- The housing between a gripper's manifold and its arm adapter, round the air elbow.
- Datum: its top face, on the tool axis; +y is the back.
- On top: a manifold with a 27.9 mm spigot 3 deep, M4 threads at radius 21 on the diagonals for M4 × 10 screws with 0.8 mm washers, and two 3 mm dowels 3 mm proud at radius 21, at 22.5° and 202.5°.
- A cover stands 0.3 mm above, 92 mm across. Its O-ring, 72 × 2.5 mm, needs a fifth of squeeze.
- The elbow comes in with the manifold. Its axis is 17 mm down, its body 12.8 mm thick, and it reaches 21 mm toward the back. A 6 mm stem meets it there through a grommet for a 9 mm hole in a 1.5 mm panel.
- Below: a pilot, 52.9 mm across and 10 high, on a 66 mm rim. It has radial M4 threads on the diagonals, 6 mm above the rim, and a 3 mm dowel, 3.5 proud, at radius 29.8 on +x.
- Knock: 250 N sideways, 35 mm above the datum. Juice and rinsing.
- Within 110 mm diameter and 50 mm height. 200 a year.

A hollow shell this wide is light in acetal, and it won't corrode. It is turned and hollowed from the arm's end, then milled.

The elbow's body reaches 23.4 mm down and the pilot takes 10 mm, so the height must pass 33.4 mm. At 41.5 mm, 8 mm stay free between them. The 4 mm deck has a 14 mm slot for the elbow to pass, and a groove 1.7 mm deep, which with the 0.3 mm gap squeezes the ring by a fifth.

The outside is 101 mm across, with two bowed flats 86 mm apart. Behind the back one the wall is 3 mm, and a spot face thins it to the grommet's 1.5.

The lower collar is 6.5 mm thick for countersunk M4 screws. One may take 250 × 76.5 / 53 = 360 N in the knock, about 24 MPa on the countersink, where acetal yields at about 65. A 3 mm vent lets leaking air out, but it also admits rinse water. Two shallow grooves run round the taper; the flats interrupt the upper one.

The part in build123d (millimetres):

```python
"""Wrist."""

import math
from build123d import *

LOW, HIGH = (Align.CENTER, Align.CENTER, Align.MIN), (Align.CENTER, Align.CENTER, Align.MAX)
HUB_CLOCK = 45  # the fingers stand on the wrist's diagonals
LEAD_IN = 0.5
SKIRT_SEAL_BORE, SKIRT_SEAL_CORD, SKIRT_GROOVE_W, SKIRT_GROOVE_H = 72, 2.5, 3.3, 1.7
SPIGOT_D, SPIGOT_H = 28, 3
SCREW_R = 21
DOWEL_START = -22.5
DOWEL_SLIP = 3.1
DOWEL_DEPTH = 4
M4_CLEAR = 4.5
WRIST_D, WRIST_FLATS, WRIST_BOW = 101, 86, 79  # across the two bowed flats, and their radius
WRIST_BEVEL_H, WRIST_BEVEL, WRIST_BAND_H = 4.5, 30, 7
WRIST_TAPER_END = (39.25, -29.5)  # radius, height
WRIST_H, WRIST_END_D = 41.5, 66  # a plain collar under the taper takes the adapter's screws
GROOVE_Z, GROOVE_R, GROOVE_DEPTH = (-16.5, -26.5), 3, 1.2
VENT_D, VENT_L, VENT_ANGLE, VENT_Z = 3, 12, -17.5, -6  # lets a leak out of the wrist
DECK_T = 4
WRIST_ROOM = [(80, -23.5), (66, -26.5), (53, -WRIST_H)]  # bore, and the height that it reaches down to
ELBOW_SLOT_W, ELBOW_SLOT_R = 14, 23  # the elbow passes through the deck here
GROMMET_HOLE = 9
GROMMET_PANEL = 1.5
SPOT_FACE_D = 14
ADAPTER_SCREW_L, ADAPTER_SCREW_Z, ADAPTER_SCREW_SUNK, COUNTERSUNK_D = 12, 6, 0.4, 9  # its height counts from the wrist's end
ADAPTER_DOWEL_R = 29.8
ELBOW_AXIS_H = 14
SKIRT_SEAL_R = (SKIRT_SEAL_BORE + SKIRT_SEAL_CORD) / 2
BEVEL_W = WRIST_BEVEL_H * math.tan(math.radians(WRIST_BEVEL))
TAPER = math.atan2(WRIST_D / 2 - WRIST_TAPER_END[0], -WRIST_TAPER_END[1] - WRIST_BAND_H)
BOW_Y = WRIST_BOW - WRIST_FLATS / 2
VENT = Pos(0, BOW_Y, VENT_Z) * Rot(0, 0, VENT_ANGLE) * Pos(0, -WRIST_BOW) * Rot(90, 0, 0)  # square to the front flat
TUBE_Z = -SPIGOT_H - ELBOW_AXIS_H
PANEL = Location((0, WRIST_ROOM[0][0] / 2 + GROMMET_PANEL, TUBE_Z), (-90, 0, 0))  # the spot face, with z outward
COUNTERSINK_D = COUNTERSUNK_D + 2 * ADAPTER_SCREW_SUNK


def polar(radius, angle):
    return radius * math.cos(math.radians(angle)), radius * math.sin(math.radians(angle))


def ring(radius, start=0, count=4):
    return [polar(radius, start + 360 / count * k) for k in range(count)]


def radial(radius, z, start=0):
    """Four places round the tool axis, each with its z outward."""
    return [Rot(0, 0, start + 90 * k) * Pos(radius, 0, z) * Rot(0, 90, 0) for k in range(4)]


def groove_centre(z):
    """Radius and height of the centre of the wrist's groove at height z."""
    lift = GROOVE_R - GROOVE_DEPTH
    return WRIST_D / 2 + (z + WRIST_BAND_H) * math.tan(TAPER) + lift * math.cos(TAPER), z - lift * math.sin(TAPER)


rim = WRIST_D / 2
with BuildPart() as wrist:
    with BuildSketch(Plane.XZ) as section:
        tops = [-DECK_T, *(z for _, z in WRIST_ROOM)]
        room = [point for (bore, low), high in zip(WRIST_ROOM, tops) for point in ((bore / 2, high), (bore / 2, low))]
        Polygon((SPIGOT_D / 2, 0), (SPIGOT_D / 2, -DECK_T), *room, (WRIST_END_D / 2, -WRIST_H), (WRIST_END_D / 2, WRIST_TAPER_END[1]), WRIST_TAPER_END,
                (rim, -WRIST_BAND_H), (rim, -WRIST_BEVEL_H), (rim - BEVEL_W, 0), align=None)
        chamfer([section.vertices().sort_by_distance(mouth)[0] for mouth in ((SPIGOT_D / 2, 0), room[-1])], LEAD_IN)
        with Locations(*map(groove_centre, GROOVE_Z)):
            Circle(GROOVE_R, mode=Mode.SUBTRACT)
        with Locations((SKIRT_SEAL_R, 0)):
            Rectangle(SKIRT_GROOVE_W, 2 * SKIRT_GROOVE_H, mode=Mode.SUBTRACT)
    revolve(axis=Axis.Z)
    for side in (-1, 1):
        with BuildPart(mode=Mode.INTERSECT):
            with Locations((0, side * BOW_Y, -WRIST_BEVEL_H)):
                Cylinder(WRIST_BOW, WRIST_H, align=HIGH)
                Cone(WRIST_BOW, WRIST_BOW - 2 * BEVEL_W, 2 * WRIST_BEVEL_H, align=LOW)
    with Locations(VENT):
        Cylinder(VENT_D / 2, 2 * VENT_L, mode=Mode.SUBTRACT)
    with Locations(PANEL):
        Cylinder(GROMMET_HOLE / 2, GROMMET_HOLE, mode=Mode.SUBTRACT)
        Cylinder(SPOT_FACE_D / 2, GROMMET_HOLE, align=LOW, mode=Mode.SUBTRACT)
    with BuildSketch():
        SlotCenterPoint((0, (ELBOW_SLOT_R - ELBOW_SLOT_W / 2) / 2), (0, 0), ELBOW_SLOT_W)
        with Locations(*ring(SCREW_R, HUB_CLOCK)):
            Circle(M4_CLEAR / 2)
        with Locations(*ring(SCREW_R, HUB_CLOCK + DOWEL_START, 2)):
            Circle(DOWEL_SLIP / 2)
    extrude(amount=-DECK_T, mode=Mode.SUBTRACT)
    with Locations(*radial(WRIST_END_D / 2, ADAPTER_SCREW_Z - WRIST_H, HUB_CLOCK)):
        CounterSinkHole(M4_CLEAR / 2, COUNTERSINK_D / 2, ADAPTER_SCREW_L, 90)
    with Locations((ADAPTER_DOWEL_R, 0, -WRIST_H)):
        Cylinder(DOWEL_SLIP / 2, DOWEL_DEPTH, align=LOW, mode=Mode.SUBTRACT)

result = wrist.part
```
